Each of the two toes of a treadmill prosthesis ends in a narrow metal nose that needs a broader shoe to stand on, which makes 60 shoes a year. The nose is 11 mm wide and has two M4 cross holes 10.5 mm apart; taking the front hole as origin, its flat underside lies 6.5 mm lower and runs from 5 mm in front to 25.5 mm behind. The belt pushes up with as much as 610 N through a 5 mm rubber tread glued beneath, indoors and with some sweat about.

The push should go straight into the nose and not through the screws. The shoe's floor therefore backs the nose's underside from end to end, about 28 mm between its rounded corners: 610 / (28 × 11) is about 2 MPa, little for ABS.

Two ears, 3.5 mm thick, rise beside the nose with 0.3 mm of play in all, and the M4 screws through them only keep the shoe on. Behind the rear screw the ears slope down, as nothing there needs holding.

The sole is 30 × 20 mm, which gives the tread nearly twice the nose's width, and lies 8 mm below the nose.

It is printed in ABS filament with the sole on the bed. The ears then stand upright and need no supports, and the belt's push presses the layers together.

CAD program (FreeCAD, mm):

```python
"""Toe pad. A shoe with two ears round the tine's nose, which backs it from end to end; drawn about its front screw, sole level."""

import math

import FreeCAD as App
import Part
from FreeCAD import Vector

LEVER_OUT = 34
WEB_IN = 23
TINE_T = LEVER_OUT - WEB_IN
TOE_PITCH = 10.5
TOE_SEAT = 6.5
PAD_FRONT = -4.5
PAD_BACK = 25.5
PAD_W = 20
PAD_TOP = -9
PAD_SOLE = -14.5
PAD_EAR = 3.5
PAD_GAP = TINE_T + 0.3
THREADS = {2: (0.4, 1.6, 2.4), 2.5: (0.45, 2.05, 2.7), 3: (0.5, 2.5, 3.4), 4: (0.7, 3.3, 4.5), 5: (0.8, 4.2, 5.5), 6: (1, 5, 6.6), 8: (1.25, 6.8, 9)}


def profile(*corners):
    """A closed outline through (x, y) or (x, y, radius) corners."""
    points = [Vector(c[0], c[1], 0) for c in corners]
    ends = []
    for i, (x, y, *radius) in enumerate(corners):
        p = points[i]
        if not radius:
            ends.append((p,))
            continue
        r = radius[0]
        a = (points[i - 1] - p).normalize()
        b = (points[(i + 1) % len(points)] - p).normalize()
        half = a.getAngle(b) / 2
        start = p + a * (r / math.tan(half))
        middle = p + (a + b).normalize() * (r / math.sin(half) - r)
        end = p + b * (r / math.tan(half))
        ends.append((start, middle, end))
    edges = []
    for i, corner in enumerate(ends):
        edges.append(Part.LineSegment(ends[i - 1][-1], corner[0]).toShape())
        if len(corner) == 3:
            edges.append(Part.Arc(*corner).toShape())
    return Part.Face(Part.Wire(edges))


def clearance(d):
    return THREADS[d][2] / 2


sole = profile(
    (PAD_FRONT, -PAD_W / 2, 1.2),
    (PAD_BACK, -PAD_W / 2, 1.2),
    (PAD_BACK, PAD_W / 2, 1.2),
    (PAD_FRONT, PAD_W / 2, 1.2),
)
pad = sole.translated(Vector(0, 0, PAD_SOLE)).extrude(Vector(0, 0, PAD_TOP - PAD_SOLE))

ear_out = PAD_GAP / 2 + PAD_EAR
ears = profile((PAD_FRONT, PAD_TOP), (PAD_BACK, PAD_TOP), (PAD_BACK - 1, -TOE_SEAT), (TOE_PITCH + 2, 5, 4), (PAD_FRONT, 5, 4.4))
ears = ears.rotated(Vector(0, 0, 0), Vector(1, 0, 0), 90).translated(Vector(0, -ear_out, 0))
pad = pad.fuse(ears.extrude(Vector(0, 2 * ear_out, 0))).removeSplitter()

pad = pad.cut(Part.makeBox(3 * PAD_BACK, PAD_GAP, 4 * TOE_SEAT, Vector(-1.5 * PAD_BACK, -PAD_GAP / 2, -TOE_SEAT)))
for x in (0, TOE_PITCH):
    pad = pad.cut(Part.makeCylinder(clearance(4), 2 * PAD_W, Vector(x, -PAD_W, 0), Vector(0, 1, 0)))

result = pad.removeSplitter()
Part.show(result)
```
